- First link of a folding camera boom; weight here costs reach. One a machine, ten a year.
- Datum: the shoulder pivot, boom level, x toward the elbow pivot at 1260 mm.
- Each pivot has a 22 mm pressed boss and runs between plates 45 mm apart, with 2.2 mm bush flanges on both sides. Nothing may reach further than 33 mm past a pivot.
- An actuator's rod, 18 mm thick with a 20 mm wide eye, comes from below on the shoulder side to an M8 bolt at x = 450, 4 mm below centre. When the actuator is shut, its 34 mm outer tube enters the link too, to 36 mm short of the bolt.
- Another actuator, 28 mm wide, has its foot on an M8 bolt at x = 915 and leaves upward toward the elbow.
- A 10 mm harness with 17 mm plugs runs inside and must get past both actuators. Two clamps hold it, each by a screw through a 3.4 mm hole in a side wall: seen from the shoulder, on the right at x = 108, 2 mm below centre, and on the left at x = 1101, on centre.
- Loads: 64 N m bending at x = 450; 15 N m twist when the next link is raised.
- Outdoors.

Square tube of 40 × 2 mm gives flat walls for the pivots and just fits between the flanges: 40 + 4.4 = 44.4 mm in 45. It is sawn to 1296 mm, 18 mm past each pivot. The openings are milled, and the pivot holes reamed in a jig so that both axes stay parallel.

The actuators need windows as wide as the tube's inside, one in the lower wall from 190 to 478 mm and one in the upper from 880 to 1172 mm. An open wall weakens the tube in twist, so each window tapers from 36 to 24 mm where the actuator is slimmer or only dips in, and has round ends.

Six slots, 52 × 20 mm, let the harness and its plugs step out round the obstacles. Triangles lighten the upper and lower walls elsewhere.

Bending is worst at the rod's bolt, x = 450, where the window opens the lower wall and the 8.5 mm hole pierces both sides: 64 N m gives roughly 50 MPa there. Twist is the weaker side and needs a test.

The part in FreeCAD (millimetres):

```python
"""Inner link. The origin lies on the shoulder pivot; with the boom level, x runs toward the elbow pivot, y points down, and z to the left as seen from the shoulder."""

import math
import FreeCAD as App
import Part
from FreeCAD import Vector

SIDES = (-1, 1)
CLEAR = {3: 3.4, 4: 4.5, 5: 5.5, 6: 6.6, 8: 8.5, 10: 10.5}

INNER_L = 1260
BOOM = 40
BOOM_WALL = 2
BOOM_INSIDE = BOOM - 2 * BOOM_WALL
OVERHANG = 18
BOSS_D = 22
UPPER_ROD_PIN = (450, 4)
ELBOW_FOOT = 345
LATTICE_PITCH, LATTICE_BASE, LATTICE_H, LATTICE_R = 21, 31, 27, 2.5
WIRE_SLOT = 20
SLOT_R = 9
INNER_TEARDROPS, TEARDROP_TIP = {-1: (880, 930, 1172), 1: (478, 290, 190)}, 24
EXIT_X, EXIT_L = 55, 52  # where the harness leaves a link for its loop round a knuckle
INNER_EXITS = {-1: (EXIT_X, 383, 497), 1: (873, 1025, INNER_L - EXIT_X)}
INNER_CLAMPS = {-1: (108, 2), 1: (INNER_L - 159, 0)}
INNER_LATTICE = {-1: [(100, 345), (540, 865), (1195, 1240)], 1: [(40, 150), (500, 825), (1070, 1160)]}


def across(x, y, d, width=BOOM):
    """A hole along a pivot's axis, through both walls."""
    return Part.makeCylinder(d / 2, width, Vector(x, y, width / 2), Vector(0, 0, -1))


def window(middle):
    """The corners of a window for the harness."""
    x, y = EXIT_L / 2, WIRE_SLOT / 2
    return [(middle + i * x, j * y, SLOT_R) for i, j in ((-1, -1), (1, -1), (1, 1), (-1, 1))]


def teardrop(back, waist, tip):
    """The corners of a window for an actuator: as wide as the tube's inside from back to waist, narrower at its tip, and round at both ends."""
    wide, narrow = BOOM_INSIDE / 2, TEARDROP_TIP / 2
    half = [(back, wide, wide - 0.5), (waist, wide, 0), (tip, narrow, narrow - 0.5)]
    return half + [(x, -y, radius) for x, y, radius in half[::-1]]


def triangles(runs):
    """Where the lattice's triangles lie along a link, and which way each points."""
    return [(k * LATTICE_PITCH, (-1) ** k) for start, end in runs for k in range(math.ceil(start / LATTICE_PITCH), end // LATTICE_PITCH + 1)]


def triangle(x, way):
    return [(x - way * LATTICE_BASE / 2, -way * LATTICE_H / 2, LATTICE_R),
            (x + way * LATTICE_BASE / 2, -way * LATTICE_H / 2, LATTICE_R),
            (x, way * (LATTICE_H / 2 + LATTICE_R), LATTICE_R)]


def outline(corners, side):
    """A face with rounded corners on the tube's outside; seen from there, its y runs along -side * z."""
    points = [Vector(x, side * BOOM / 2, -side * y) for x, y, radius in corners]
    bends = []
    for i, p in enumerate(points):
        radius = corners[i][2]
        if not radius:
            bends.append([p])
            continue
        before = (points[i - 1] - p).normalize()
        after = (points[(i + 1) % len(points)] - p).normalize()
        half = before.getAngle(after) / 2
        trim = radius / math.tan(half)
        middle = p + (before + after).normalize() * (radius / math.sin(half) - radius)
        bends.append([p + before * trim, middle, p + after * trim])
    edges = []
    for i, bend in enumerate(bends):
        edges.append(Part.LineSegment(bends[i - 1][-1], bend[0]).toShape())
        if len(bend) == 3:
            edges.append(Part.Arc(*bend).toShape())
    return Part.Face(Part.Wire(edges))


length = INNER_L + 2 * OVERHANG
tube = Part.makeBox(length, BOOM, BOOM, Vector(-OVERHANG, -BOOM / 2, -BOOM / 2))
tube = tube.cut(Part.makeBox(length, BOOM_INSIDE, BOOM_INSIDE, Vector(-OVERHANG, -BOOM_INSIDE / 2, -BOOM_INSIDE / 2)))

cutters = [across(0, 0, BOSS_D), across(INNER_L, 0, BOSS_D), across(*UPPER_ROD_PIN, CLEAR[8]), across(INNER_L - ELBOW_FOOT, 0, CLEAR[8])]
for s, at in INNER_CLAMPS.items():
    cutters.append(Part.makeCylinder(CLEAR[3] / 2, BOOM_WALL, Vector(*at, s * BOOM / 2), Vector(0, 0, -s)))

for side in SIDES:
    openings = [triangle(x, way) for x, way in triangles(INNER_LATTICE[side])]
    openings += [window(middle) for middle in INNER_EXITS[side]]
    openings.append(teardrop(*INNER_TEARDROPS[side]))
    for corners in openings:
        cutters.append(outline(corners, side).extrude(Vector(0, -side * BOOM_WALL, 0)))

result = tube.cut(cutters).removeSplitter()
Part.show(result)
```
